- Shelf for a drone's autopilot and radios, reached through a hatch above.
- Datum: x aft from the nose tip, y from the centreline, z up from the thrust line.
- Ends: two 4 mm frames, with facing sides at x 606 and x 764. Slots can be cut in both at y ±26.
- Skin inside: about 118 mm wide at the front and 89 mm at the rear.
- On top: datalink 28 x 52 mm at x 623, y 0; autopilot 54 x 39 mm at x 669, y -10, on soft foam; receiver 32 x 18 mm at x 722, y -18.
- Above: a compass, down to z 33. Servo leads should run below the shelf, away from it.
- Below: two 4 mm rods at z -30.
- Load: 85 g of units at about 12 g in a hard landing, so 10 N.
- 150 a year.

Ten newtons over a span of 158 mm is very little: 10 x 158 / 4 = 395 N mm on a board at least 68 mm wide. At 3 mm thick that is about 4 MPa, so laser-cut plywood will do, and the units stick to it.

The board tapers from 80 mm at the front to 68 mm at the rear and so stays clear of the narrowing skin. Its underside at z -22 clears the rods by 6 mm. Two tabs at each end, 10 mm wide and 4 mm long, pass through the full thickness of the frames and place the deck without a jig.

Two 14 mm holes let leads drop below the deck. They sit at x 660, y 22 and x 712, y 12, in the spaces that the three units leave free.

The model, in CadQuery:

```python
"""Avionics deck. x and y are the drone's; the underside is drawn on z = 0 and sits at z -22 in the drone."""

import cadquery as cq

GEAR_X = (242, 280)
PLY = 4
DECK_T = 3
FRAME_X = {"nose": 133, "front gear": GEAR_X[0] - PLY, "rear gear": GEAR_X[1], "wing": 340, "stop": 502, "bay": 602, "deck": 764, "tail": 896}
DECK_HOLES = [(660, 22), (712, 12)]

x0, x1 = FRAME_X["bay"] + PLY, FRAME_X["deck"]
tabs = (
    cq.Workplane("XY")
    .pushPoints([((x0 + x1) / 2, -26), ((x0 + x1) / 2, 26)])
    .rect(x1 - x0 + 2 * PLY, 10)
    .extrude(DECK_T)
)
deck = (
    cq.Workplane("XY")
    .polyline([(x0, -40), (x1, -34), (x1, 34), (x0, 40)])
    .close()
    .extrude(DECK_T)
    .union(tabs)
    .pushPoints(DECK_HOLES)
    .circle(7)
    .cutBlind(DECK_T)
)

result = deck
```
